Two plates, front and rear, join a lamp's head to its round forearm. They grip the rod so that the head rolls but stays put, and they carry the head's tilt pivot. Lengths are from that pivot, along the forearm.

- Pivot: a sleeve 8 mm in diameter. A shim 14 mm across holds the plates 1 mm apart there.
- Friction washers 18 mm across bear on both outer faces and need flat metal.
- Forearm: 7 mm in diameter from 16 to 31.7 mm, then 8 mm.
- A 2 mm pin crosses it at 18.4 mm and stands out on one side to 5.8 mm from the axis. It must swing freely, but stop the roll between 240° and a full turn.
- The grip must hold at least 0.55 N m.
- The plates swing inside the head's frame: stay within 36 mm of the pivot.
- 2,000 of each a year.

Each plate is 2.5 mm S355 in a cold-forming grade, laser cut and then pressed with a half-round channel for the 7 mm rod. The channel's 2 mm root radius is under one thickness, hence the grade. The 1 mm gap lets screws squeeze the pair.

With steel friction taken as 0.15, holding 0.55 N m needs 0.55 / (2 × 0.15 × 0.0035) = 520 N. Two M2.5 screws, 10 mm either side of the rod's axis and 24.3 mm from the pivot, supply it. Their holes are tapped in the front plate and clear in the rear one.

The channel grips from 19.5 to 31.5 mm. Before it, a window of 7 mm radius lets the pin swing and starts 10.5 mm from the pivot, outside the washers. The rear plate keeps a tongue 3.3 mm wide in its window, which the pin meets after 270°. Nothing lies more than 31.5 mm from the pivot.

CAD program (CadQuery, mm):

```python
"""Wrist plate. The wrist pivot is the origin; the forearm lies along +x, and its stop pin swings in the window."""

import math

import cadquery as cq

SLIT = 1  # between paired plates, so that their screws squeeze
SHEET_T, ROOT_R = 2.5, 2  # the sheet is one screw diameter thick
PLATE_SCREW_D = 2.5
PLATE_SCREW_HOLE = 2.9
WRIST_HOLE = 8.2
ROD_D = 8
STUB_D = 7
WRIST_L, WRIST_NOSE_R, WRIST_CORNER_R = 31.5, 9, 4.5
WRIST_SCREW = (24.3, 10)
WINDOW_AT, WINDOW_R, WINDOW_END = 17.5, 7, 19.5
TONGUE_W = 3.3  # in the rear plate's window: it stops the pin short of a full turn


def pressed_sheet(rod, nose):
    """A flat sheet with a round channel along +x from nose; the window takes away the channel's closed end."""
    reach = 40
    low, high = SLIT / 2, SLIT / 2 + SHEET_T
    inner, outer = rod / 2, rod / 2 + SHEET_T

    # The root bends of both faces share one centre on each side
    bend_z = high + ROOT_R
    bend_r = outer + ROOT_R
    bend_y = math.sqrt(bend_r**2 - bend_z**2)
    c, s = bend_y / bend_r, bend_z / bend_r

    channel = (
        cq.Workplane("YZ", origin=(nose, 0, 0))
        .moveTo(reach / 2, high)
        .lineTo(bend_y, high)
        .tangentArcPoint((outer * c, outer * s), relative=False)
        .tangentArcPoint((-outer * c, outer * s), relative=False)
        .tangentArcPoint((-bend_y, high), relative=False)
        .lineTo(-reach / 2, high)
        .lineTo(-reach / 2, low)
        .lineTo(-bend_y, low)
        .tangentArcPoint((-inner * c, inner * s), relative=False)
        .tangentArcPoint((inner * c, inner * s), relative=False)
        .tangentArcPoint((bend_y, low), relative=False)
        .lineTo(reach / 2, low)
        .close()
        .extrude(reach)
    )
    flat = cq.Workplane("XY", origin=(nose, 0, low)).box(reach, reach, SHEET_T, centered=(False, True, False))
    return channel.union(flat.translate((-reach, 0, 0)))


WRIST_SCREWS = [(WRIST_SCREW[0], side * WRIST_SCREW[1]) for side in (1, -1)]


def on_arc(center, radius, angle, side=1):
    """A point of an arc, or with side=-1 its mirror image across the x axis."""
    a = math.radians(angle)
    return center[0] + radius * math.cos(a), side * (center[1] + radius * math.sin(a))


def wrist_outline():
    def corner(angle, side=1):
        return on_arc(WRIST_SCREW, WRIST_CORNER_R, angle, side)

    return (
        cq.Workplane("XY")
        .moveTo(*on_arc((0, 0), WRIST_NOSE_R, 103))
        .lineTo(*corner(103))
        .threePointArc(corner(64), corner(25))
        .threePointArc((WRIST_L, 0), corner(25, -1))
        .threePointArc(corner(64, -1), corner(103, -1))
        .lineTo(*on_arc((0, 0), WRIST_NOSE_R, 103, -1))
        .threePointArc((-WRIST_NOSE_R, 0), on_arc((0, 0), WRIST_NOSE_R, 103))
        .close()
    )


rear = False

window = (
    cq.Workplane("XY")
    .moveTo(WINDOW_AT, WINDOW_R)
    .threePointArc((WINDOW_AT - WINDOW_R, 0), (WINDOW_AT, -WINDOW_R))
    .lineTo(WINDOW_END, -WINDOW_R)
    .lineTo(WINDOW_END, WINDOW_R)
    .close()
    .extrude(ROD_D)
)
if rear:
    window = window.cut(
        cq.Workplane("XY", origin=(WINDOW_AT, 0, 0)).box(WINDOW_R, TONGUE_W, ROD_D, centered=(False, True, False))
    )

# clear in the rear plate, tapped in the front one
screw_d = PLATE_SCREW_HOLE if rear else PLATE_SCREW_D

plate = (
    wrist_outline()
    .extrude(ROD_D)
    .intersect(pressed_sheet(STUB_D, WINDOW_AT))
    .cut(window)
    .cut(cq.Workplane("XY").circle(WRIST_HOLE / 2).extrude(ROD_D))
    .cut(cq.Workplane("XY").pushPoints(WRIST_SCREWS).circle(screw_d / 2).extrude(ROD_D))
)

result = plate
```
